8,000 times a year we need the piece that rubs on a ball joint in a garden light and so holds the lamp head where it is aimed. The ball is nickel silver, 12.1 mm across, and turns through 90 degrees in a 12.2 mm bore open to rain; measured back from its centre, a stack of disc springs, 12 mm outside and 6.2 mm inside, starts at 7.2 mm and pushes towards the ball with 430 N. Leads in a 4.5 mm sleeving run along the axis, and a 5 mm wide opening in the ball sweeps across the contact as it turns.

The pad needs a hollow that fits the ball, a flat back for the springs and a hole for the leads. I turn it from 316 bar: it stands the rain, and steel on nickel silver can run dry without seizing.

It is 12.1 mm across, 0.1 mm under the bore, so it slides freely, and 2.5 mm thick. The hollow has the ball's own radius of 6.05 mm and touches in a ring from 5.5 to 7.6 mm across. 430 N on the whole ring, 22 mm², would be about 20 MPa, but the ball's opening always crosses it. At either end of the tilt the opening runs out to one side and leaves about 16 mm², or 27 MPa; the 5.5 mm bore is wider than the opening, so the other side keeps its whole contact. In mid-tilt the opening runs out to both sides and leaves about 10 mm², or 44 MPa, still well under the 200 MPa or so at which 316 yields. The bore's back edge is chamfered 0.5 mm to spare the sleeving.

CAD program (OpenSCAD, mm):

```openscad
// Friction pad. Origin in the middle of its flat back, +z towards the ball, whose centre is at z = 7.2.

$fn = 96;

PLAY = 0.1;
SEAM_CHAMFER = 0.5;
SLEEVE_BORE = 12.2;
BALL_D = SLEEVE_BORE - PLAY;
PAD_BORE = 5.5;
PAD_T = 2.5;
PAD_FRONT = 4.7;

module ring_profile(d, bore, t, chamfer) {
    polygon([
        [bore / 2 + chamfer, 0],
        [d / 2, 0],
        [d / 2, t - chamfer],
        [d / 2 - chamfer, t],
        [bore / 2, t],
        [bore / 2, chamfer]
    ]);
}

module pad() {
    rotate_extrude()
        difference() {
            ring_profile(BALL_D, PAD_BORE, PAD_T, SEAM_CHAMFER);
            translate([0, PAD_T + PAD_FRONT]) circle(d = BALL_D);
        }
}

pad();
```
